This part carries an ER25 collet, for shanks up to 16 mm, in a BT50 spindle; sizes run from the gauge line toward the cutter. It mates with the spindle, keys and gripper to MAS 403 (taper 101.8 mm long, 100 mm flange from 3 to 38 mm), an M24x3 pull stud with a 25 mm pilot, an 8° collet cone with its 25 mm mouth at 88.3 mm, a 42 mm M32x1.5 nut whose rear face comes back to 73.1 mm, and a 21 mm long M18x1.5 stop screw with its front face set from 34.3 to 62.4 mm. It takes 25 kN from the drawbar, 21 kN of collet thrust, 3 kN sideways at 140 mm and coolant passing through at 70 bar, with 0.01 mm of run-out between cones over 100,000 tool changes; 4,000 are needed a year.

Two cones must run true to each other within 0.01 mm, so they are cut in one piece, and the socket is ground with the part held on its finished taper.

The steel is 20MnCr5, drop-forged because bar for the 100 mm flange would mostly become chips. A case of about 58 HRC resists fretting; the threads are masked so that their teeth stay tough.

The nose is 42 mm across, like the nut. Its shoulder at 70 mm stays 3.1 mm clear of the nut. The thread relief, 29.7 mm outside and 19.9 mm inside, is the weakest section in bending: 3,000 N × 70 mm / 2,060 mm³ = 102 MPa.

Behind the socket, an 18.5 mm chamber lets the stop screw through to its thread, whose 16.5 mm core still passes a 16 mm shank. A 12 mm passage joins it to the stud thread for coolant. The stud pilot ends in a 25.6 mm undercut, where the grinding wheel runs out.

CAD program (build123d, mm):

```python
"""Body."""

from math import radians, tan
from build123d import *

GAUGE_D, TAPER, TAPER_L = 69.85, 7 / 24, 101.8
END_D = GAUGE_D - TAPER * TAPER_L
FLANGE_D, FLANGE_BACK, FLANGE_FRONT = 100, 3, 38
GROOVE_Z, GROOVE_W, GROOVE_D, GROOVE_ANGLE = 23.2, 15, 85, 60
ROOT_W = GROOVE_W - (FLANGE_D - GROOVE_D) * tan(radians(GROOVE_ANGLE / 2))
SLOT_W, SLOT_FLOOR, SLOT_L, SLOT_CHAMFER = 25.7, 35.4, 31, 1.2
EDGE_R, NECK_R, FLOOR_R, EDGE_BREAK = 1, 0.8, 0.8, 0.5
PILOT_D, PILOT_L, PILOT_CHAMFER = 25, 13, 0.8
UNDERCUT_D, UNDERCUT_L = 25.6, 2  # the wheel's run-out, from which the thread is countersunk
STUD_D, STUD_PITCH, STUD_L, STUD_DRILL_L = 24, 3, 47, 62  # M24
PASSAGE_D, DRILL_POINT = 12, 118  # coolant passage, form AD
GAUGE_L, COLLET_OUT = 100, 11.7
NOSE_D, NOSE_R, SHOULDER_Z, NOSE_Z = 42, 2, 70, GAUGE_L - COLLET_OUT
THREAD_D = 32
THREAD_L = 14
LEAD_IN = 1.2
RELIEF_D, RELIEF_R, RELIEF_ANGLE = 29.7, 0.8, 30  # thread relief to DIN 76
SOCKET_D, SOCKET_ANGLE = 25, 8
CHAMBER_D, CHAMBER_L = 18.5, 32  # room for the collet's tail
SOCKET_L = (SOCKET_D - CHAMBER_D) / 2 / tan(radians(SOCKET_ANGLE))
BACKUP_THREAD_L, BACKUP_TAP_L, BACKUP_DRILL_L = 72, 76.5, 80  # full thread, tap's tip and core hole
BACKUP_D = 18
BACKUP_PITCH = 1.5


def corners(sketch, *places):
    """The vertices of a half section at these (radius, z)."""
    return [sketch.vertices().sort_by_distance((r, z, 0))[0] for r, z in places]


def point(d):
    """Length of a drill's point."""
    return d / 2 / tan(radians(DRILL_POINT / 2))


def ramp(step):
    """Length of the slope that leads into a thread relief, for this step in diameter."""
    return step / 2 / tan(radians(RELIEF_ANGLE))


def slot_rims(body):
    """The edges where the drive slots' walls meet the flange's rim and groove."""
    return [e for e in body.edges() if e.geom_type != GeomType.CIRCLE and abs((e @ 0.5).Y) > GROOVE_D / 2 - 3
            and FLANGE_BACK + EDGE_BREAK < (e @ 0.5).Z < FLANGE_FRONT - EDGE_R]


def slot_feet(body):
    """The edges where the drive slots' walls stand on their floors."""
    floors = body.faces().filter_by(Axis.Y)
    return [e for e in floors.edges() if (e @ 0.5).Z > FLANGE_BACK + 0.1]


rear, flange, nose, crest = -TAPER_L, FLANGE_D / 2, NOSE_D / 2, THREAD_D / 2
stud_core, backup_core, undercut = STUD_D - STUD_PITCH, BACKUP_D - BACKUP_PITCH, rear + PILOT_L - UNDERCUT_L
with BuildPart() as body:
    # Taper, flange with its gripper groove, nose and nut thread
    with BuildSketch(Plane.XZ) as outside:
        Polygon((0, rear), (END_D / 2, rear), (GAUGE_D / 2, 0), (GAUGE_D / 2, FLANGE_BACK), (flange, FLANGE_BACK),
                (flange, GROOVE_Z - GROOVE_W / 2), (GROOVE_D / 2, GROOVE_Z - ROOT_W / 2),
                (GROOVE_D / 2, GROOVE_Z + ROOT_W / 2), (flange, GROOVE_Z + GROOVE_W / 2),
                (flange, FLANGE_FRONT), (nose, FLANGE_FRONT), (nose, SHOULDER_Z), (RELIEF_D / 2, SHOULDER_Z),
                (RELIEF_D / 2, NOSE_Z - THREAD_L - ramp(THREAD_D - RELIEF_D)), (crest, NOSE_Z - THREAD_L),
                (crest, NOSE_Z), (0, NOSE_Z), align=None)
        fillet(corners(outside, (END_D / 2, rear), (flange, FLANGE_FRONT), (nose, SHOULDER_Z)), EDGE_R)
        fillet(corners(outside, (GAUGE_D / 2, FLANGE_BACK)), NECK_R)
        fillet(corners(outside, (nose, FLANGE_FRONT)), NOSE_R)
        fillet(corners(outside, (RELIEF_D / 2, SHOULDER_Z)), RELIEF_R)
        chamfer(corners(outside, (flange, FLANGE_BACK)), EDGE_BREAK)
        chamfer(corners(outside, (crest, NOSE_Z)), LEAD_IN)
    revolve(axis=Axis.Z)
    # Two drive slots with chamfered rims and mouths
    floors = Plane.XZ.offset(SLOT_FLOOR), Plane.XZ.offset(-flange)
    with BuildSketch(*floors):
        with Locations((0, FLANGE_BACK)):
            SlotOverall(2 * SLOT_L, SLOT_W, rotation=90)
    extrude(amount=flange - SLOT_FLOOR, mode=Mode.SUBTRACT)
    chamfer(slot_rims(body), SLOT_CHAMFER)
    with BuildSketch(*floors):
        with Locations((0, FLANGE_BACK)):
            Trapezoid(SLOT_W + 2 * SLOT_CHAMFER, 2 * SLOT_CHAMFER, 45, align=(Align.CENTER, Align.MIN))
    extrude(amount=flange - SLOT_FLOOR, mode=Mode.SUBTRACT)
    fillet(slot_feet(body), FLOOR_R)
    # Through bore: stud pilot, undercut and thread, passage, backup thread, chamber and collet socket
    with BuildSketch(Plane.XZ):
        Polygon((0, rear), (PILOT_D / 2 + PILOT_CHAMFER, rear), (PILOT_D / 2, rear + PILOT_CHAMFER),
                (PILOT_D / 2, undercut), (UNDERCUT_D / 2, undercut + ramp(UNDERCUT_D - PILOT_D)),
                (UNDERCUT_D / 2, rear + PILOT_L), (STUD_D / 2, rear + PILOT_L + (UNDERCUT_D - STUD_D) / 2),
                (STUD_D / 2, rear + STUD_L - STUD_PITCH), (stud_core / 2, rear + STUD_L),
                (stud_core / 2, rear + STUD_DRILL_L),
                (PASSAGE_D / 2, rear + STUD_DRILL_L + point(stud_core - PASSAGE_D)),
                (PASSAGE_D / 2, NOSE_Z - BACKUP_DRILL_L - point(backup_core - PASSAGE_D)),
                (backup_core / 2, NOSE_Z - BACKUP_DRILL_L), (backup_core / 2, NOSE_Z - BACKUP_TAP_L),
                (BACKUP_D / 2, NOSE_Z - BACKUP_THREAD_L),
                (BACKUP_D / 2, NOSE_Z - CHAMBER_L - (CHAMBER_D - BACKUP_D) / 2),
                (CHAMBER_D / 2, NOSE_Z - CHAMBER_L), (CHAMBER_D / 2, NOSE_Z - SOCKET_L),
                (SOCKET_D / 2, NOSE_Z), (0, NOSE_Z), align=None)
    revolve(axis=Axis.Z, mode=Mode.SUBTRACT)

result = body.part
```
